A hollow vinyl head, 0.3 kg, has to lift on and off a figure's shoulders. This part closes the neck and connects it to a wire fork that drops into a bracket on the frame.

Take the neck's lower rim as datum height, the figure's axis as origin, y forward. The neck's outside is accurate: half width 69 mm, 67 to the rear, 52 to the front, in two half ellipses, upright for 20 mm. Its inside is not, as the wall varies. The neck, with this part on it, must pass down through a collar with half sizes of 72, 70 and 56 mm.

The fork is 5 mm wire. Its two legs are at x = ±10, y = -1.5, and their spacing scatters by up to a millimetre. Underneath, the part rests on the bracket, which covers x = ±18, y = -10 to 13.

A lead for the eyes has to come through, with its plug of 8 x 7.3 mm. Indoor use; 8,000 a year.

Since only the outside of the neck is accurate, the part is a shallow cup that is glued over it, not a stopper inside. It is injection moulded in ABS.

The cup is 14 mm high, including its 2 mm floor. Its skirt leaves 0.2 mm for glue at the floor and 0.8 at the mouth, which also gives the core its draft. The wall is 1.6 mm, thinning to 1.4, so the mouth is 71.2 mm in half width and still passes the collar.

Two bosses reach 16 mm above the underside and guide the fork's legs. Each fits its wire closely only over the top 4 mm, at 5.1 mm, where glue holds it; below that the bore is wider and tapered. One bore is lengthened by 1.2 mm for the scatter of the fork.

Two ribs run fore and aft through the bosses and stiffen the floor. A 12 mm hole at (-28, -20) passes the plug, clear of the bracket.

The model, in CadQuery:

```python
"""Neck plug. A cup that is glued over the neck's moulded outside, whatever wall the blowing leaves inside; the fork goes through its two bosses.
z = 0 is its underside; the neck's lower rim stands 2.1 higher, in the glue on its floor."""

import cadquery as cq

NECK_HALF = 69
NECK_BACK = 67
NECK_FRONT = 52
THIN = 1.52
ARM_WIRE = 5
LEG_WIRE = 6
ROD_D = 8
FORK_WIRE = ARM_WIRE
FORK_W = 20
BRACKET_HOLE = 14
PLUG_WALL, PLUG_H, PLUG_BOSS_H, PLUG_GRIP, LEAD_HOLE = 2, 14, 16, 4, (-28, -20)
PRONG_SLOT = 1.2  # one hole is a slot, for the scatter of the fork's width
PLUG_PLAY, PLUG_SKIRT = (0.2, 0.8), (1.6, 1.4)  # play for glue, and wall: at the floor and at the mouth
DRAFT = 1
NECK_Y = LEG_WIRE / 2 + ROD_D + THIN - BRACKET_HOLE  # the fork's legs stand 1.5 behind the axis
NECK_PRONGS = [(way * FORK_W / 2, NECK_Y) for way in (1, -1)]


def neck_outline(less, z):
    half = NECK_HALF - less
    return (
        cq.Workplane("XY", origin=(0, 0, z))
        .moveTo(half, 0)
        .ellipseArc(half, NECK_FRONT - less, 0, 180)
        .ellipseArc(half, NECK_BACK - less, 180, 360)
        .wire()
        .val()
    )


outside = cq.Solid.makeLoft([neck_outline(-play - wall, z) for z, play, wall in zip((0, PLUG_H), PLUG_PLAY, PLUG_SKIRT)])
inside = cq.Solid.makeLoft([neck_outline(-play, z) for z, play in zip((PLUG_WALL, PLUG_H), PLUG_PLAY)])
plug = cq.Workplane(obj=outside).cut(cq.Workplane(obj=inside))

floor = cq.Workplane("XY", origin=(0, 0, PLUG_WALL))
bosses = floor.pushPoints(NECK_PRONGS).circle((FORK_WIRE + 4.5) / 2).extrude(PLUG_BOSS_H - PLUG_WALL, taper=DRAFT * 0.6)
plug = plug.union(bosses)

# ribs
ribs = cq.Workplane("XY", origin=(0, 0, PLUG_WALL)).rarray(FORK_W, 1, 2, 1).rect(1.4, 80).extrude(6, taper=0.6)
plug = plug.union(ribs)

for d, high, taper in ((FORK_WIRE + 0.1, PLUG_BOSS_H, 0), (FORK_WIRE + 0.4, PLUG_BOSS_H - PLUG_GRIP, 0.6)):
    prongs = (
        cq.Workplane("XY")
        .moveTo(*NECK_PRONGS[0])
        .circle(d / 2)
        .moveTo(*NECK_PRONGS[1])
        .slot2D(PRONG_SLOT + d, d)
        .extrude(high, taper=taper)
    )
    plug = plug.cut(prongs)

# the eyes' lead and its plug
plug = plug.cut(cq.Workplane("XY").moveTo(*LEAD_HOLE).circle(6).extrude(PLUG_H))

result = plug
```
